The lowest deck of a four-rotor research craft carries its battery. One a year is needed. The datum is the craft's vertical centre line.

- Four M3 rods hold the deck, at x and y = ±38.5 mm. Rubber buffers 8 mm across screw on below it and nuts with 6 mm washers above.
- The battery is 48 mm in x, 76 mm in y and 26 mm high, centred at x = -8 mm, on a soft pad.
- A strap 16 mm wide and 1 mm thick goes round deck and battery at y = 0, and is opened after each flight.
- A radio receiver, 18 x 42 mm, is stuck on at x = 30, y = -11 mm.
- Battery and strapped-on instruments weigh 0.28 kg, and press down with 17 N in a landing.
- The craft lands on grass and gravel; stones must not hit the battery.

Stones decide the main point: the deck stays closed under the battery, with no lightening holes. It is a flat 85 mm square of 1 mm 7075-T6, laser-cut and anodised black, with 3.2 mm holes for the rods.

Held at its corners on a 77 mm square, the plate sags about 0.0257 x 17 x 77^2 / 6,700 = 0.39 mm under the landing load, ignoring the slots. That does the battery no harm on its soft pad, so the plate needs no folded edges.

Two slots, 4 x 20 mm, take the strap. They are centred at x = -32.5 and 16.5 mm, where the strap comes straight down the battery's sides, so it holds the battery sideways as well as down. They reach 1.5 mm under the battery and leave 2 mm at each end of the strap's width. The slot on the receiver's side ends at x = 18.5 mm, 2.5 mm short of it.

The model, in build123d:

```python
"""Battery tray. Shut under the pack, so that no stone reaches it."""

from build123d import *

DECK = 85
DECK_T = 1
DECK_CORNER = 2
ROD_HOLE = 3.2
ROD_PITCH = 77
BATTERY, BATTERY_X = (48, 76, 26), -8
STRAP_T = 1
STRAP_SLOT = (4, 20)
SLOT_CORNER = 1.5
STRAP_SLOTS = [(BATTERY_X + side * (BATTERY[0] + STRAP_T) / 2, 0) for side in (-1, 1)]
RODS = [(sx * ROD_PITCH / 2, sy * ROD_PITCH / 2) for sx, sy in ((1, 1), (-1, 1), (-1, -1), (1, -1))]


def deck(side=DECK):
    with BuildSketch() as outline:
        RectangleRounded(side, side, DECK_CORNER)
        with Locations(RODS):
            Circle(ROD_HOLE / 2, mode=Mode.SUBTRACT)
    return outline.sketch


with BuildPart() as tray:
    extrude(deck(), amount=DECK_T)
    with BuildSketch(), Locations(STRAP_SLOTS):
        RectangleRounded(*STRAP_SLOT, SLOT_CORNER)
    extrude(amount=DECK_T, mode=Mode.SUBTRACT)

result = tray.part
```
